A carabiner's lock sleeve must turn home by itself when released. This spring works between the gate and the sleeve round it. Sizes in mm along the gate from its hinge.
- Gate: 6.4 waist under the spring; the spring is fitted over the 7 mm hinge end. At 21.3 a shoulder has a notch 1 wide, its floor 3.2 off the axis.
- Sleeve: 8.6 bore from 10.3 to 21. A slit 2 wide ends at 10.6; at rest the notch lies 136° on from it, anticlockwise seen from the hinge.
- Seen from the hinge, the sleeve unlocks anticlockwise, by 100°.
- Torque: at least 10 N mm at rest, to beat mud, and at most 28 N mm unlocked.
- 10,000 turns, outdoors, without oil.
- 100,000 a year.

Torque that stays between 10 and 28 N mm over 100° calls for many turns, wound well up beforehand. I use a torsion coil in 0.6 mm stainless 301 wire, 7.4 mm mean diameter and 12.5 turns as fitted. That gives about 4.1 N mm per radian. Fitted 240° tight, it holds the sleeve with 17 N mm, and reaches 24 N mm unlocked.

The coils are right-handed, so unlocking winds them tighter. They shrink to about 6.6 mm inside, still clear of the 6.4 mm waist. Slack, the spring has 11.85 turns and is 7.2 mm inside and 8.4 mm outside, so it slips over the hinge end and into the sleeve's bore.

Each end bends into a straight leg along the gate, one for the sleeve's slit and one for the notch. Bending stress at 24 N mm is 32 × 24 / (π × 0.6³) = 1,130 MPa, which spring-hard wire should stand for 10,000 turns. That has to be tested.

The part in FreeCAD (millimetres):

```python
"""Sleeve spring."""

import math

import FreeCAD as App
import Part
from FreeCAD import Vector

COIL_WIRE, COIL_D, COIL_PITCH, COIL_FROM = 0.6, 7.4, 0.68, 11.5
COIL_START = -21
COIL_SWEEP = 4506
COIL_BEND, COIL_LEG = 0.9, 2.8


def radial(angle):
    return Vector(math.cos(math.radians(angle)), math.sin(math.radians(angle)), 0)


def coil_path():
    """A leg in the sleeve's slit, right-hand coils that tighten as the sleeve is turned, and a leg in the gate's notch."""
    helix = Part.makeHelix(COIL_PITCH, COIL_PITCH * COIL_SWEEP / 360, COIL_D / 2)
    helix.Placement = App.Placement(Vector(0, 0, COIL_FROM), App.Rotation(Vector(0, 0, 1), COIL_START))
    coil = helix.Edges[0]
    start, end = coil.valueAt(coil.FirstParameter), coil.valueAt(coil.LastParameter)
    start_dir, end_dir = coil.tangentAt(coil.FirstParameter), coil.tangentAt(coil.LastParameter)
    down = start_dir.cross(radial(COIL_START))
    up = radial(COIL_START + COIL_SWEEP).cross(end_dir)
    first, last = start + (down - start_dir) * COIL_BEND, end + (up + end_dir) * COIL_BEND
    diagonal = COIL_BEND * math.sqrt(0.5)
    first_mid = start + down * COIL_BEND - (down + start_dir) * diagonal
    last_mid = end + up * COIL_BEND + (end_dir - up) * diagonal
    return Part.Wire(
        [
            Part.LineSegment(first + down * COIL_LEG, first).toShape(),
            Part.Arc(first, first_mid, start).toShape(),
            coil,
            Part.Arc(end, last_mid, last).toShape(),
            Part.LineSegment(last, last + up * COIL_LEG).toShape(),
        ]
    )


path = coil_path()
leg = path.Edges[0]
profile = Part.Circle(leg.valueAt(leg.FirstParameter), leg.tangentAt(leg.FirstParameter), COIL_WIRE / 2)
spring = path.makePipeShell([Part.Wire(profile.toShape())], True, True)

result = spring
Part.show(result)
```
